This is the main plate of a walking robot's knee. It holds two micro servos, one for the thigh and one for the shin. 400 a year, indoors.

Datum: the upper servo's output axis; (back, up) in mm. The lower axis is at (0, −20.5). Both noses point forward. Case 23 × 12, nose end 5 from the axis, M2 ear screws 7.5 in front and 20.5 behind, lead 3.3 wide at the nose. Stall torque 0.2 N m each.

M2 posts for the rear leg links: (25, −6) and (25, −14.5), up to 13 N each. Further M2 posts: (2, −10.25) and (14, −10.25). 2 mm tapping screws of the knee's cover: (−8.5, 8) and (−8.5, −28.5). Two level ribs, 2 thick with tabs 8 long, enter at (7, 8.8) and (7, −29.3).

All the interfaces are holes in one plane, and holding them in one piece keeps both axes and both link pivots true to each other. The plate is 2 mm cast acrylic, laser-cut, 41 mm deep and 44 high, and symmetrical between the servos.

Each window is 23.4 × 12.4 mm with a notch at the nose for the lead. At 20.5 mm pitch a bar of 8.1 mm is left between the windows, and it carries the two middle posts. Above and below, the plate goes 5.6 mm past the windows to take the rib slots, with 1.5 mm left inside a slot and 1.9 outside it.

Behind the servos it narrows to a tail round the link posts, with 3.4 mm between a hole and the rear edge. A post's 13 N on a 2 mm screw is 13 / (2 × 2) = 3.25 MPa.

The part in build123d (millimetres):

```python
"""Knee carrier."""

from build123d import *

T = 2  # cast acrylic sheet, within 0.16
PLAY = 0.25  # across a sheet in its slot
TAB_PLAY = 0.15
M2 = 2
M2_CLEAR = 2.2
SCREW_PLAY = M2_CLEAR - M2
MICRO = dict(length=23, width=12, nose=5, down=16, ear=2.5, collar=10, screw=M2, lead=2.5)  # ES08MA II
WINDOW_PLAY, LEAD_NOTCH = 0.4, (1.3, 3.8)  # the notch, from the nose and across, passes the lead
REAR_BACK, REAR_IN = 25, 6  # link posts: behind the servo axes, and in toward the plate's middle
KNEE_PITCH = 20.5
KNEE_PIVOTS = [(REAR_BACK, -REAR_IN), (REAR_BACK, REAR_IN - KNEE_PITCH)]
KNEE_POST, KNEE_STAY = ((y, -KNEE_PITCH / 2) for y in (2, 14))  # the two middle posts, front and rear
KNEE_RIB_Y = 7
KNEE_RIB_TAB = 8
KNEE_RIB_OUT = 8.8
KNEE_RIBS = [(KNEE_RIB_Y, KNEE_RIB_OUT), (KNEE_RIB_Y, -KNEE_PITCH - KNEE_RIB_OUT)]
GUARD_SCREWS = [(-8.5, 8), (-8.5, -KNEE_PITCH - 8)]
KNEE_TAIL = (29.5, -1.6, 4)
KNEE_CARRIER_TOP = [(-11.5, 11.8, 3), (13, 11.8, 1.5), (17, 8.6, 2), (22.5, 7, 2), KNEE_TAIL]


def outline(points):
    """A face through (x, y) or (x, y, corner radius) points."""
    if sum(a[0] * b[1] - b[0] * a[1] for a, b in zip(points, [*points[1:], points[0]])) < 0:
        points = points[::-1]
    face = Face(Wire.make_polygon([p[:2] for p in points]))
    for x, y, radius in (p for p in points if len(p) > 2 and p[2]):
        face = face.fillet_2d(radius, [face.vertices().sort_by_distance((x, y, 0))[0]])
    return face


def both_ends(top):
    """A knee outline, symmetric between the two servos."""
    return [*top, *((p[0], -KNEE_PITCH - p[1], *p[2:]) for p in top[::-1])]


def holes(diameter, *spots):
    with Locations(*spots):
        Circle(diameter / 2, mode=Mode.SUBTRACT)


def slot(at, length, angle=0):
    with Locations(at):
        Rectangle(length + TAB_PLAY, T + PLAY, rotation=angle, mode=Mode.SUBTRACT)


def ear_holes(servo):
    return servo["nose"] + servo["ear"], servo["nose"] - servo["length"] - servo["ear"]


def servo_window(servo, at, nose):
    """Window, lead notch and ear holes for a servo whose nose points at that angle. The notch opens into the nose's ear hole."""
    with Locations(Location(at, nose)):
        with Locations((servo["nose"] - servo["length"] / 2, 0)):
            Rectangle(servo["length"] + WINDOW_PLAY, servo["width"] + WINDOW_PLAY, mode=Mode.SUBTRACT)
        with Locations((servo["nose"], 0)):
            RectangleRounded(2 * LEAD_NOTCH[0], LEAD_NOTCH[1], 0.3, mode=Mode.SUBTRACT)
            SlotCenterToCenter(2 * servo["ear"], servo["screw"] + SCREW_PLAY, mode=Mode.SUBTRACT)
        holes(servo["screw"] + SCREW_PLAY, (ear_holes(servo)[1], 0))


with BuildPart() as plate:
    with BuildSketch():
        add(outline(both_ends(KNEE_CARRIER_TOP)))
        for z in (0, -KNEE_PITCH):
            servo_window(MICRO, (0, z), 180)
        for at in KNEE_RIBS:
            slot(at, KNEE_RIB_TAB)
        holes(M2_CLEAR, *KNEE_PIVOTS, KNEE_POST, KNEE_STAY, *GUARD_SCREWS)
    extrude(amount=T)

result = plate.part
```
